The main valve of our evaporator hangs under the chamber's baseplate, and the trap and the diffusion pump hang from the valve. This flange is the joint at the top.

Datum: the port's axis and the baseplate's flat underside. The port is 197 across. Round it are six M8 threads on a circle of 230, the first 40° from the x axis. From below comes the valve's neck, 304 tube, 203 outside and 197 inside. Seal with the 203 × 4 FKM O-ring that the valve's plate also uses.

On one side the baseplate's rim passes only 117.5 from the axis. On the other, a nut's corners reach to within 127.7.

About 110 kg hangs here, of which 53 kg is centred 355 off the axis (estimates). The vented state is the worst, with no vacuum to help. Service pressure is 5e-8 mbar. Build 25 a year.

The flange is a 304 ring, welded to the 304 neck and turned from plate, because the seal needs a flat face and a true groove. The bore is 197, flush with port and neck.

The O-ring groove is 3 deep, which squeezes the 4 mm cord by a quarter, and 5.4 wide, which leaves the rubber room to spread. It ends 107 from the axis, so the whole seal lies on the baseplate even where the rim is at 117.5. The bolt holes, 9 across, start 3.6 outside it.

An outside diameter of 250 leaves 5.5 beyond the holes and still passes the nut. It overhangs the baseplate's rim a little on the far side, which does no harm.

The offset weight gives 53 × 9.81 × 0.355 = 185 N m. The hardest-pulled bolt takes 185 / (3 × 0.115) = 536 N from that, and 180 N as its share of the weight: 716 N, or 20 MPa in an M8. The ring is 12 thick, so 9 remain under the groove.

The model, in OpenSCAD:

```openscad
// Neck flange.

$fn = 192;

port_d = 197;
neck_flange_t = 12;
neck_pcd = 230;
neck_start = 40;
neck_bolts = 6;
neck_bolt_d = 9;
valve_seal = [203, 4];  // bore, cord

eps = 0.01;

function groove_depth(cord) = 0.75 * cord;

module ring(outside, bore, start, end) {
    translate([0, 0, start])
        difference() {
            cylinder(d = outside, h = end - start);
            translate([0, 0, -eps])
                cylinder(d = bore, h = end - start + 2 * eps);
        }
}

// The face groove of an O-ring (bore, cord), squeezed by a quarter, cut down from the face.
module seal_groove(seal, face) {
    bore = seal[0];
    cord = seal[1];
    translate([0, 0, face - groove_depth(cord)])
        linear_extrude(groove_depth(cord) + eps)
            difference() {
                circle(d = bore + 2 * 1.35 * cord);
                circle(d = bore);
            }
}

module bolt_holes(d, start, end) {
    for (k = [0 : neck_bolts - 1])
        rotate([0, 0, neck_start + k * 360 / neck_bolts])
            translate([neck_pcd / 2, 0, start - eps])
                cylinder(d = d, h = end - start + 2 * eps, $fn = 96);
}

difference() {
    ring(neck_pcd + 20, port_d, -neck_flange_t, 0);
    seal_groove(valve_seal, 0);
    bolt_holes(neck_bolt_d, -neck_flange_t, 0);
}
```
